Link an exoskeleton's knee drive to its shank's two tubes, with one part for both legs. Datum: knee axis and thigh's parting face, y up, z outward.

- Reducer output ring: 110 mm across, face at z = 26, twelve M4 on 102 mm; 4 mm clocking pin midway between two of them, at radius 50.5 and 225 degrees.
- Sliding 20 × 32 × 7 bearing from z = 15, plus a 1.6 mm spring.
- Sensor tube: 47 mm flange at z = 25, four M3 on 39 mm.
- Cap: two M3 at radius 49, at 75 and 255 degrees, mirrored on the other leg.
- Tubes: 12 mm, 35 mm apart, at z = -21, entering from below. Their ends stand on a 6 mm bar, set 70, 80 or 90 mm below the axis with one M4 screw.
- Tube clamp: a 43 × 22 mm plate, 110 mm below the axis, two M5 15 mm apart.
- The thigh's 120 mm drum lies inward of z = 8 and must clear over 100 degrees.
- Peak torque 123 N m; 100 a year.

The drive's output is outside the thigh, while the tubes run 21 mm inside the parting face. The bracket therefore steps inward below the drum. It is milled from 7075, since at 123 N m the tubes push and pull with 123,000 / 35 = 3,514 N each.

The upper half is a 120 mm drum with the reducer pilot, bearing boss and tube seat. The lower half is cut to a radius of 61 mm, which clears the thigh's drum by 1 mm through the whole swing.

Two 12 mm sockets, 50 mm deep, start at the foot, 125 mm below the axis. Under the pocket in its outer face the block is 20 mm thick, 4 mm beyond the tubes on each side. A window takes the stop bar at all three settings, and a bed takes the clamp plate.

A sloping outer face and a 48 mm wide pocket remove metal, and the pocket gives a key access to the clamp's screws. Four cap holes, two for each leg, keep it to one part.

CAD program (FreeCAD, mm):

```python
"""Knee bracket. y up from the knee axis, z outward."""

import math
import FreeCAD as App
import Part
from FreeCAD import Vector

CLEARANCE = {3: 3.4, 4: 4.5, 5: 5.5, 6: 6.6, 8: 9}
PITCH = {3: 0.5, 4: 0.7, 5: 0.8, 6: 1, 8: 1.25}
SINK = 2.24  # head of an ISO 10642 screw, in diameters
LEAD = 0.5  # lead-in of seats and pilots
CLOCK_PIN = (4, 10)
DRUM = 120
SKIRT = 8
GAP = 0.5
GEAR_D = 110
GEAR_FACE = 26
RING_CIRCLE = 102
GEAR_SCREWS = 12
DOWEL_AT = 15
ARM_BEARING = (20, 32, 7)
ARM_SEAT = 32.025
WAVE_FITTED = 1.6
ARM_BOSS = 56
ARM_BOSS_Z = 15
ARM_LIP = 26
STOP_R = 50.5
CLOCK_PLAY = 0.2
TUBE_FLANGE = 47
TUBE_SEAT = 25
TUBE_CIRCLE = 39
CAP_R = 49
CAP_AT = 75
ROD_D = 12
ROD_X = 17.5
ROD_Z = -21
ROD_BLOCK = 10
KNEE_TOP, KNEE_FOOT, SLOPE_START, SLOPE_END, KNEE_BLEND = 30.5, 125, 56, -7, 60
SOCKET_W, SOCKET_NECK, KNEE_POCKET = 55, (31.5, 50), (48, 66, 122)
KNEE_CLAMP = -110
KNEE_STOPS = (-70, -80, -90)
CLAMP_PLATE, CLAMP_X, CLAMP_GAP, STOP_BAR, STOP_Z, POCKET_PLAY, ROD_PLAY = (43, 22), 7.5, 2, 6, (-5, 2), 0.5, 0.1


def sin(a):
    return math.sin(math.radians(a))


def cos(a):
    return math.cos(math.radians(a))


def polar(r, angles):
    return [(r * cos(a), r * sin(a)) for a in angles]


def circle_of(d, count, first=0):
    return polar(d / 2, [first + k * 360 / count for k in range(count)])


def above(z, points):
    """Places on a face that looks up."""
    return [App.Placement(Vector(x, y, z), App.Rotation()) for x, y in points]


def below(z, points):
    """Places on a face that looks down."""
    return [App.Placement(Vector(x, y, z), App.Rotation(Vector(1, 0, 0), 180)) for x, y in points]


def panel(x0, x1, y0, y1, z0, z1, radius):
    """A block with rounded upright edges."""
    box = Part.makeBox(x1 - x0, y1 - y0, z1 - z0, Vector(x0, y0, z0))
    return box.makeFillet(radius, [e for e in box.Edges if e.BoundBox.ZLength > 1])


def both_sides(points):
    return [*points, *[(-x, y) for x, y in reversed(points)]]


def flank_prism(drum_r, radius, start, end):
    """The flanks up to a circle about the axis, extruded between two heights.

    A positive radius blends them into the full disc; a negative one rounds
    the corners of a block that stops short of the circle.
    """
    foot = Vector(SOCKET_W / 2, -KNEE_FOOT, start)
    along = Vector(SOCKET_NECK[0] - SOCKET_W / 2, KNEE_FOOT - SOCKET_NECK[1], 0).normalize()
    out = Vector(along.y, -along.x, 0)
    r = abs(radius)
    offset = foot.dot(out) + radius
    centre = out * offset - along * math.sqrt((drum_r + r) ** 2 - offset**2)
    on_flank = centre - out * radius
    on_drum = centre * (drum_r / (drum_r + r))
    middle = centre + (on_flank + on_drum - centre * 2).normalize() * r

    lift = Vector(0, 0, start)
    right = [foot, on_flank + lift, middle + lift, on_drum + lift]
    left = [Vector(-p.x, p.y, p.z) for p in right]
    crown = Vector(0, math.copysign(drum_r, radius), start)
    wire = Part.Wire([
        Part.LineSegment(left[0], right[0]).toShape(),
        Part.LineSegment(right[0], right[1]).toShape(),
        Part.Arc(right[1], right[2], right[3]).toShape(),
        Part.Arc(right[3], crown, left[3]).toShape(),
        Part.Arc(left[3], left[2], left[1]).toShape(),
        Part.LineSegment(left[1], left[0]).toShape(),
    ])
    return Part.Face(wire).extrude(Vector(0, 0, end - start))


def turned(profile):
    """A solid of revolution about z from (radius, z) corners."""
    points = [Vector(r, 0, z) for r, z in profile]
    face = Part.Face(Part.makePolygon(points + points[:1]))
    return face.revolve(Vector(0, 0, 0), Vector(0, 0, 1), 360)


def holes(body, places, *wall):
    tool = turned([(0, wall[0][1]), *wall, (0, wall[-1][1])])
    for place in places:
        body = body.cut(tool.transformed(place.toMatrix()))
    return body


def drill(body, places, d, depth, lead=0.0):
    return holes(body, places, *([(d / 2 + lead, 0), (d / 2, -lead)] if lead else [(d / 2, 0)]), (d / 2, -depth))


def tap(body, places, m, depth, beyond=2):
    """A blind thread, with the core hole so many pitches beyond it."""
    core = (m - PITCH[m]) / 2
    return holes(body, places, (m / 2, 0), (m / 2, -depth), (core, -depth), (core, -depth - beyond * PITCH[m]))


def countersink(body, places, m, depth):
    d = CLEARANCE[m]
    return holes(body, places, (SINK * m / 2, 0), (d / 2, (d - SINK * m) / 2), (d / 2, -depth))


def counterbore(body, places, m, depth, d, head):
    return holes(body, places, (d / 2, 0), (d / 2, -head), (CLEARANCE[m] / 2, -head), (CLEARANCE[m] / 2, -depth))


TUBE_HOLES = circle_of(TUBE_CIRCLE, 4, 45)
CAP_HOLES = circle_of(2 * CAP_R, 2, CAP_AT)
KNEE_PIN = 225


def output_seat(body, top, cap_holes, pin_at):
    """What the bracket has round the axis: the reducer's pilot, screws and clocking pin, the bearing boss, the sensor tube's seat, the cap's holes."""
    body = drill(body, below(SKIRT + GAP, [(0, 0)]), GEAR_D, GEAR_FACE - SKIRT - GAP, LEAD)
    boss = Part.makeCylinder(ARM_BOSS / 2, GEAR_FACE - ARM_BOSS_Z, Vector(0, 0, ARM_BOSS_Z))
    body = body.fuse(boss).removeSplitter()
    body = drill(body, below(ARM_BOSS_Z, [(0, 0)]), ARM_SEAT, ARM_BEARING[2] + WAVE_FITTED, LEAD)
    body = drill(body, above(top, [(0, 0)]), ARM_LIP, top)
    body = drill(body, above(top, [(0, 0)]), TUBE_FLANGE, top - TUBE_SEAT, LEAD)
    body = tap(body, above(TUBE_SEAT, TUBE_HOLES), 3, 6.5)  # blind: the reducer's grease lies behind
    body = countersink(body, above(top, circle_of(RING_CIRCLE, GEAR_SCREWS, pin_at - DOWEL_AT)), 4, top - GEAR_FACE)
    body = drill(body, above(top, polar(STOP_R, [pin_at])), CLOCK_PIN[0] + CLOCK_PLAY, top - GEAR_FACE)
    return drill(body, above(top, cap_holes), 3, top - GEAR_FACE)


def socket_depth(end, stops):
    return abs(end - stops[0]) - STOP_BAR + 1


def rod_seats(body, plane_z, end, clamp, stops):
    """Two rod sockets from a block's end face, the bed of the clamp plate, and the window in which the rod stop is set."""
    half = CLAMP_PLATE[0] / 2 + POCKET_PLAY
    r, depth = ROD_D / 2, socket_depth(end, stops)
    places = [App.Placement(Vector(s * ROD_X, end, plane_z), App.Rotation(Vector(1, 0, 0), 90)) for s in (-1, 1)]
    body = holes(body, places, (r + LEAD, 0), (r, -LEAD), (r, -depth), (0.1, -depth - (r - 0.1) * sin(20) / cos(20)))
    reach = CLAMP_PLATE[1] / 2 + ROD_PLAY
    body = body.cut(panel(-half, half, clamp - reach, clamp + reach, plane_z - ROD_BLOCK, plane_z - CLAMP_GAP / 2, 3.2))
    reach = STOP_BAR + POCKET_PLAY
    body = body.cut(panel(-half, half, stops[-1] - reach, stops[0] + reach, plane_z - ROD_BLOCK, plane_z + STOP_Z[1], 3.2))
    body = counterbore(body, above(plane_z + ROD_BLOCK, both_sides([(CLAMP_X, clamp)])), 5, ROD_BLOCK + CLAMP_GAP, 10, 5)
    return drill(body, above(plane_z + ROD_BLOCK, [(0, y) for y in stops]), 4, ROD_BLOCK)


drum = flank_prism(DRUM / 2, KNEE_BLEND, SKIRT + GAP, KNEE_TOP)
block = flank_prism(DRUM / 2 + 1, -4, ROD_Z - ROD_BLOCK, SKIRT + GAP)
bracket = drum.fuse(block).removeSplitter()

slope = Part.Face(Part.makePolygon([
    Vector(-DRUM / 2, -SLOPE_START, KNEE_TOP),
    Vector(-DRUM / 2, -KNEE_FOOT, KNEE_TOP),
    Vector(-DRUM / 2, -KNEE_FOOT, SLOPE_END),
    Vector(-DRUM / 2, -SLOPE_START, KNEE_TOP),
])).extrude(Vector(DRUM, 0, 0))
bracket = bracket.cut(slope)
bracket = bracket.cut(panel(-KNEE_POCKET[0] / 2, KNEE_POCKET[0] / 2, -KNEE_POCKET[2], -KNEE_POCKET[1], ROD_Z + ROD_BLOCK, KNEE_TOP, 5.2))

bracket = output_seat(bracket, KNEE_TOP, CAP_HOLES + [(-x, y) for x, y in CAP_HOLES], KNEE_PIN)
bracket = rod_seats(bracket, ROD_Z, -KNEE_FOOT, KNEE_CLAMP, KNEE_STOPS)

result = bracket.removeSplitter()
Part.show(result)
```
